The seal wipes dust and chips off a 12 mm rail before they reach a carriage's balls, at up to 2 m/s and 80 °C, in mineral oil and grease. Depths run from the carriage's mounting face, offsets from the middle plane. The rail's top is at depth 5, with 0.5 mm edge chamfers. Its side grooves fit 2.381 mm balls centred 6.25 mm out at depth 7.5, with a relief slot beyond. The seal covers a cap 26.4 mm wide, from depth 0.8 to 9.8. It is bonded to a 0.3 mm steel plate that lies flat on the cap and stays 0.8 mm off the rail. Two screw heads, 3.5 mm across and 0.8 mm high, bear on this plate 7.8 mm out at depth 3.6. Grease enters through a hole at depth 2.5 on the middle line. Room beyond the cap is 3 mm. A carriage has two seals, which together may drag 1 N when oiled; 400,000 are made yearly.

Nitrile rubber stands the oil and the heat. It is pressed and bonded onto the steel plate in one moulding, and the plate also keeps it from shrinking.

The seal is 1.1 mm thick: 0.3 mm of plate and 0.8 mm of rubber over it, so the screw heads finish level with its face. Recesses of 3.6 mm let the heads reach the steel, because rubber under them would creep and loosen the screws.

The lip leans outward a further 0.5 mm and is only 0.25 mm thick, which keeps it soft. Its edge is 0.08 mm tighter than the rail on the top, the sides and the ball tracks. Tabs follow the grooves to about 4.9 mm from the middle, so the relief slots stay open. I estimate 0.15 N of drag for the pair when oiled, still to be tested. A small dimple lies beside each screw.

CAD program (build123d, mm):

```python
"""End seal."""

from math import sqrt
from build123d import *

RAIL_W, RAIL_H, RAIL_FOOT = 12, 8, 13
RAIL_TOP = RAIL_FOOT - RAIL_H
BALL_D = 2.381  # 3/32 inch
BALL_Y, BALL_Z = 6.25, 7.5
SCREW_Y, SCREW_Z = 7.8, 3.6
CAP_W = 26.4
CAP_Z0 = 0.8
CAP_Z1 = 9.8
CAP_R, CAP_LOW_R = 0.7, 1.5
GREASE_D = 2
GREASE_Z = 2.5
SEAL_T, SEAL_ROUND, SEAL_GAP = 1.1, 0.3, 0.5
LIP_H, LIP_ROOT, LIP_TIP, LIP_SQUEEZE = 0.5, 0.45, 0.25, 0.08  # the squeeze is on a steel rail
TAB_Y, TAB_TIP = 5, 0.3
HEAD_RECESS = 3.6  # round each screw head, down to the carrier
DIMPLE_Y, DIMPLE_D, DIMPLE_DEPTH = 11.3, 1.5, 0.3
CARRIER_T, CARRIER_RIM, CARRIER_GAP = 0.3, 0.3, 0.8  # rim of rubber round it; gap to the rail
CARRIER_R, CARRIER_WINDOW_R, CARRIER_PORT = 0.4, 1.6, 1.6
CARRIER_HOLE = 2.1  # close, so that the screws centre the lip on the rail
DUMMY_CHAMFER = 0.5
SIDES = (1, -1)
SCREWS = [(side * SCREW_Y, SCREW_Z) for side in SIDES]
STANDING = (Align.CENTER, Align.MIN)


def mirrored(half):
    """The corners of a symmetric outline, from those of its right half."""
    return half + [(-y, *rest) for y, *rest in reversed(half)]


def corner(sketch, u, v):
    return sketch.vertices().sort_by_distance((u, v))[0]


def end_outline():
    """The outside that cap and seal share."""
    with BuildSketch(Plane.YZ) as outline:
        with Locations((0, CAP_Z0)):
            Rectangle(CAP_W, CAP_Z1 - CAP_Z0, align=STANDING)
        fillet(outline.vertices().group_by(Axis.Y)[-1], CAP_R)
        fillet(outline.vertices().group_by(Axis.Y)[0], CAP_LOW_R)
    return outline.sketch


def carrier_corners():
    """y, z and radius of each corner."""
    outside, inside, top = CAP_W / 2 - CARRIER_RIM, RAIL_W / 2 + CARRIER_GAP, CAP_Z1 - CARRIER_RIM
    return mirrored([(outside, CAP_Z0 + CARRIER_RIM, CAP_LOW_R - CARRIER_RIM), (outside, top, CARRIER_R),
                     (inside, top, CARRIER_R), (inside, RAIL_TOP - CARRIER_GAP, CARRIER_WINDOW_R)])


def make_carrier():
    with BuildPart() as carrier:
        with BuildSketch(Plane.YZ) as plate:
            Polygon(*[(y, z) for y, z, _ in carrier_corners()], align=None)
            for y, z, radius in carrier_corners():
                fillet(corner(plate, y, z), radius)
        extrude(amount=CARRIER_T)
        with Locations(Plane.YZ):
            with Locations(*SCREWS):
                Hole(CARRIER_HOLE / 2)
            with Locations((0, GREASE_Z)):
                Hole(CARRIER_PORT / 2)
    return carrier.part


def seal_window(x0, gap0, x1, gap1):
    """The rail's section from x0 to x1, grown by a gap that changes on the way."""
    with BuildPart() as window:
        for x, gap in ((x0, gap0), (x1, gap1)):
            side, top, bevel = RAIL_W / 2 + gap, RAIL_TOP - gap, DUMMY_CHAMFER + gap / 2
            ball = BALL_D / 2 - gap
            tab = [(side, ball), (BALL_Y - ball / sqrt(2), ball / sqrt(2)), (TAB_Y + gap, TAB_TIP / 2)]  # root, ball track, tip
            half = [(side - bevel, top), (side, top + bevel), *[(y, BALL_Z - z) for y, z in tab],
                    *[(y, BALL_Z + z) for y, z in reversed(tab)], (side, CAP_Z1)]
            with BuildSketch(Plane.YZ.offset(x)):
                Polygon(*mirrored(half), align=None)
        loft(ruled=True)
    return window.part


def seal_opening():
    return seal_window(0, SEAL_GAP, SEAL_T + LIP_H, -LIP_SQUEEZE)


with BuildPart() as seal:
    extrude(end_outline(), amount=SEAL_T)
    fillet(seal.faces().sort_by(Axis.X)[-1].edges(), SEAL_ROUND)
    # The lip leans outward and wipes the rail's top, sides and ball tracks
    add(seal_window(SEAL_T - SEAL_ROUND, LIP_ROOT, SEAL_T + LIP_H, LIP_TIP - LIP_SQUEEZE))
    add([seal_opening(), make_carrier()], mode=Mode.SUBTRACT)
    with Locations(Plane.YZ.offset(SEAL_T)):
        with Locations(*SCREWS):
            Hole(HEAD_RECESS / 2)
        with Locations((DIMPLE_Y, SCREW_Z), (-DIMPLE_Y, SCREW_Z)):
            Hole(DIMPLE_D / 2, DIMPLE_DEPTH)
        with Locations((0, GREASE_Z)):
            Hole(GREASE_D / 2)

result = seal.part
```
